Under the glass shutter in a machine's front we need a sill that the shutter's bar comes down on. Datum: middle of the sill's front lower edge; x across, y inward, z up.

- Two panels below: their folded tops, 1.5 thick, lie at z 0, flat from y 3 to 20, with holes for M4 at x ±130 and ±230, y 13. Between x -93 and 93 nothing supports the sill.
- Shutter guides: faces at x ±260.
- Shutter bar: rests at z 23.
- Guard lock: bolts to the sill's back at y 32, M4 at x 155 and 225, z 8. It holds the shutter with 500 N, at about y 46.

Someone may also lean on the middle with 300 N. It is seen and touched every day. 25 a year.

A folded sheet could fill this space, but it would need nuts for six screws and would dent at the edge that people lean on. I take a solid aluminium bar instead, milled to 519 x 32 x 23 and anodised black. It has 0.5 mm at each guide. Arms lie on its upper front edge, which would be sharp if left square: it is rounded to 2 mm before anodising.

Across the 260 mm between the inner screws, 300 N bends it 0.05 mm, at 7 MPa.

The lock pulls between the two right-hand screws, so its force goes down close by. It pulls well behind them, though, and the sill prises on its front: on a 1.5 mm fold, 500 x 43 / 10 is about 2.2 kN, shared by those two screws. Threads in solid metal suit that; the thin folds below are the weak place and would bend first. The 500 N can do it: 500 x 43 is 21.5 N m, which along the 194 mm of the right-hand fold makes about 295 MPa in 1.5 mm sheet, and mild steel sheet yields at 140 to 280. So a 1.5 mm panel is no sound footing for the lock. I ask the designer of the right-hand panel to make it 3 mm thick, with its outside unchanged, and the M4 x 6 screws in its side flange M4 x 8, or they barely reach their nuts. Its top is then flat only from y 6: the fold comes down to about 70 MPa, but the two sill screws share 500 x 40 / 7, about 2.9 kN, which is some 160 MPa in each M4 and does no harm. The threads are M4, 11 deep from below, and 9 deep in the back for the lock.

CAD program (CadQuery, mm):

```python
"""Sill."""

import cadquery as cq

PITCH = {2: 0.4, 2.5: 0.45, 3: 0.5, 4: 0.7, 5: 0.8, 6: 1, 8: 1.25, 10: 1.5, 12: 1.75, 24: 3}
TAP_DRILL = {2: 1.6, 2.5: 2.05, 3: 2.5, 4: 3.3, 5: 4.2, 6: 5, 8: 6.8, 10: 8.5, 12: 10.2, 24: 21}
END_LINE = 13
END_WAIST = (767, 1026)
GUIDE_X = 260
SILL_TOP, SILL_DEPTH, SILL_SCREWS = 1049, 32, (130, 230)
LOCK_X = 190
LOCK_SCREW_Z = 8
LOCK_PITCH = 70


def pm(size, about=0):
    return (about - size, about + size)


def drill(d, points, plane, depth):
    return cq.Workplane(plane).pushPoints(points).circle(d / 2).extrude(depth)


def tap(m, points, plane, depth):
    """A blind thread, drilled three pitches deeper."""
    return drill(TAP_DRILL[m], points, plane, depth + 3 * PITCH[m]).union(drill(m, points, plane, depth))


SHUTTER_SWITCH_SCREWS = [(x, LOCK_SCREW_Z) for x in pm(LOCK_PITCH / 2, LOCK_X)]

height = SILL_TOP - END_WAIST[1]
underside = cq.Plane.named("XY")
back = cq.Plane.named("XZ", origin=(0, SILL_DEPTH, 0))

sill = (
    cq.Workplane("XY")
    .box(2 * (GUIDE_X - 0.5), SILL_DEPTH, height, centered=(True, False, False))
    .faces("<Y")
    .edges(">Z")
    .fillet(2)  # arms lie on the upper front edge
    .cut(tap(4, [(s * x, END_LINE) for s in pm(1) for x in SILL_SCREWS], underside, 11))
    .cut(tap(4, SHUTTER_SWITCH_SCREWS, back, 9))
)

result = sill
```
